Between a stepper motor's rotor stack and each ball bearing there is a gap to be held at 4 mm. This piece holds it, and turns with the shaft. Take the end face of the stack as zero.

The shaft is 5.96 mm at zero, narrows to 5.005 mm at 0.9 mm, and stays so. The bearing's inner ring starts at 4 mm. Its bore is 5 mm with a 0.3 mm chamfer, and its face ends at 8.5 mm diameter. Beyond that is the shield, which stands still and must not be touched.

The bearing is pressed on until it stops against your piece. In use up to 25 N passes through along the shaft. The stack carries a magnet's flux, which should not leak toward the bearing. Two go in each motor, a million a year, and they must cost next to nothing.

Keeping flux out of the bearing points to a non-magnetic piece, and a million a year at the lowest cost to a moulding. PA6-GF30 is stiff enough to hold the length: 25 N over about 25 mm² of ring face is 1 MPa.

It is a plain sleeve 4 mm long. The outside is 8 mm at the stack and 7.93 mm at the bearing, so it bears on the inner ring and stays inside its 8.5 mm edge.

The bore is 5.2 mm at its narrowest and slides over the 5.005 mm shaft. At the stack it opens to 6.3 mm and narrows over 0.9 mm, clear of the shaft's cone, so the end face sits flat on the steel. Both bore and outside have 0.5° of draft for release from the mould.

The model, in FreeCAD:

```python
"""Spacer."""

import math
import FreeCAD as App
import Part
from FreeCAD import Vector

ROTOR_BORE = 6
SEAT_LEAD = 0.9  # length of the shaft's cone, from the stack's end face
SPACER_D, SPACER_BORE, SPACER_LENGTH = 8, 5.2, 4
SPACER_MOUTH = ROTOR_BORE + 0.3  # clears the shaft's cone
FORMER_DRAFT = 0.5


def lean(height, angle):
    return height * math.tan(math.radians(angle))


taper = lean(SPACER_LENGTH, FORMER_DRAFT)
spacer = Part.makeCone(SPACER_D / 2, SPACER_D / 2 - taper, SPACER_LENGTH)
spacer = spacer.cut(Part.makeCone(SPACER_BORE / 2 + taper, SPACER_BORE / 2, SPACER_LENGTH))
spacer = spacer.cut(Part.makeCone(SPACER_MOUTH / 2, SPACER_BORE / 2, SEAT_LEAD))

result = spacer
Part.show(result)
```
